3,000 of these are needed a year, two for each indoor delivery robot. The part hangs a caster's mounting plate under the front end of a rocking arm. The arm's underside is the datum, 45 mm wide there; the plate's top face lies 37 mm lower. In between, from 20 to 30 mm down, the part passes through an opening in the robot's base plate, 53 mm across and 40 mm along the arm. The arm rocks, which moves the part up to 5.7 mm each way along that opening. The arm has two 6.6 mm through holes, 13 mm to each side of its centreline and midway along the opening, and the plate has M6 threads below them. The caster pushes up with at most 460 N, as far as 93 mm to one side and 48 mm ahead.

This is a spacer that must not tip. The caster's push tries to turn the plate about the block's near edge, 22.5 mm from the centre: 460 N x 70.5 mm = 32 N·m. The far screw holds that at 35.5 mm, so it sees about 0.9 kN, little for an M6. The block is therefore as wide as the arm, 45 mm, since width is what keeps the screw force low.

Along the arm it is 25 mm. Tipping over its front edge adds 460 x 35.5 / 12.5 / 2 = 650 N a screw, which an M6 also bears. With 5.7 mm of movement each way it sweeps 36.4 of the opening's 40 mm, and the 6.6 mm holes keep 9.2 mm of metal on either side.

It is a slice of 45 x 37 mm 6061 flat bar, extruded to order since that isn't a stock size. The bar's faces are the two seats, so the height needs no machining; a saw cut and two holes drilled in a jig finish it.

CAD program (FreeCAD, mm):

```python
"""Nose block. It reaches from the arm's nose down through the base plate, to the caster plate.

z = 0 is the caster plate's top face, and the arm's underside lies at z = 37. The front is toward -y; the origin lies on the arm's centreline, 135 mm behind the block's middle.
"""

import FreeCAD as App
import Part
from FreeCAD import Vector

SIDES = (1, -1)
CLEAR = {3: 3.4, 4: 4.5, 5: 5.5, 6: 6.6, 10: 10.5}  # ISO 273
PLATE_T = 10
ARM_W = 45
ARM_Z = 125
NOSE_Y = -135
NOSE_L = 25
NOSE_SCREW = 13
CASTER_H = 78
NOSE_SCREWS = [(s * NOSE_SCREW, NOSE_Y) for s in SIDES]
NOSE_Z = CASTER_H + PLATE_T

height = ARM_Z - NOSE_Z
nose = Part.makeBox(ARM_W, NOSE_L, height, Vector(-ARM_W / 2, NOSE_Y - NOSE_L / 2, 0))
for x, y in NOSE_SCREWS:
    nose = nose.cut(Part.makeCylinder(CLEAR[6] / 2, height + 2, Vector(x, y, -1)))

result = nose
Part.show(result)
```
